- Supports one corner of a quadcopter's flight controller, and passes the load of the camera guard above to the deck without loading the board.
- Datum: deck surface, z up, on the corner's axis.
- From below: an M3 screw stands 4.5 mm out of the deck. This part is its nut, at 1.7 kN.
- Board: underside at z = 7, 1.6 mm thick, 4 mm hole. It floats between two silicone rings, bore 3.7 mm and outside 6 mm, each 1 mm thick and squeezed to 0.8.
- Above: a sleeve with its foot at z = 9.4, and in it a seat 3.8 mm across and 1 mm deep. An M2.5 screw comes down through it to z = 6.9 and pulls 700 N. A knock on the guard adds about 71 N of pull or push.
- Room: 10 mm across, beside a battery strap.
- Outdoors; 2,000 a year.

Two screws meet here from opposite ends, and the board must hang between them untouched. A stepped aluminium pin does this in one turned piece, anodised against the weather.

The body is 6.5 mm across and 6.2 mm high, so the lower ring, squeezed to 0.8 mm, brings the board to 7 mm. The 3.7 mm spigot is 4.2 mm long: 0.8 + 1.6 + 0.8 through rings and board, then 1 mm into the sleeve's seat. Sleeve and spigot meet metal to metal, which also fixes the rings' squeeze.

The M3 thread is 5.5 mm deep for 4.5 mm of screw. The M2.5 thread runs down from the top and takes 3.5 mm. The screw tips stay 2.4 mm apart, so neither can jam on the other.

The spigot's end is the thin place. Its chamfer and countersink leave 3.9 mm²: (700 + 71) / 3.9 = 198 MPa, below the alloy's yield of 276. Countersinks at both mouths lead the screws in.

The model, in FreeCAD:

```python
"""Board spacer. Tapped M3 from below for the stack screw, and M2.5 through its spigot for the base screw."""

import FreeCAD as App
import Part
from FreeCAD import Vector

THREAD = 3
BASE_THREAD = 2.5
BASE_CLEAR = 2.7
SPACER_D = 6.5
BOARD_T = 1.6
BOARD_GAP = 7
RING_GAP = 0.8
SPIGOT_D = 3.7
SEAT_DEPTH = 1
SPACER_L = BOARD_GAP - RING_GAP
SPIGOT_L = BOARD_T + 2 * RING_GAP + SEAT_DEPTH
EDGE_BREAK, FINE_BREAK = 0.2, 0.1
SPACER_THREAD_DEPTH = 5.5

top = SPACER_L + SPIGOT_L
profile = [
    # bore, from below
    (THREAD / 2 + EDGE_BREAK, 0),
    (THREAD / 2, EDGE_BREAK),
    (THREAD / 2, SPACER_THREAD_DEPTH),
    (BASE_THREAD / 2, SPACER_THREAD_DEPTH),
    (BASE_THREAD / 2, top - (BASE_CLEAR - BASE_THREAD) / 2),
    (BASE_CLEAR / 2, top),
    # outside, from the top
    (SPIGOT_D / 2 - FINE_BREAK, top),
    (SPIGOT_D / 2, top - FINE_BREAK),
    (SPIGOT_D / 2, SPACER_L),
    (SPACER_D / 2 - EDGE_BREAK, SPACER_L),
    (SPACER_D / 2, SPACER_L - EDGE_BREAK),
    (SPACER_D / 2, EDGE_BREAK),
    (SPACER_D / 2 - EDGE_BREAK, 0),
]
points = [Vector(r, 0, z) for r, z in profile]
section = Part.Face(Part.makePolygon(points + points[:1]))
spacer = section.revolve(Vector(0, 0, 0), Vector(0, 0, 1), 360)

result = spacer
Part.show(result)
```
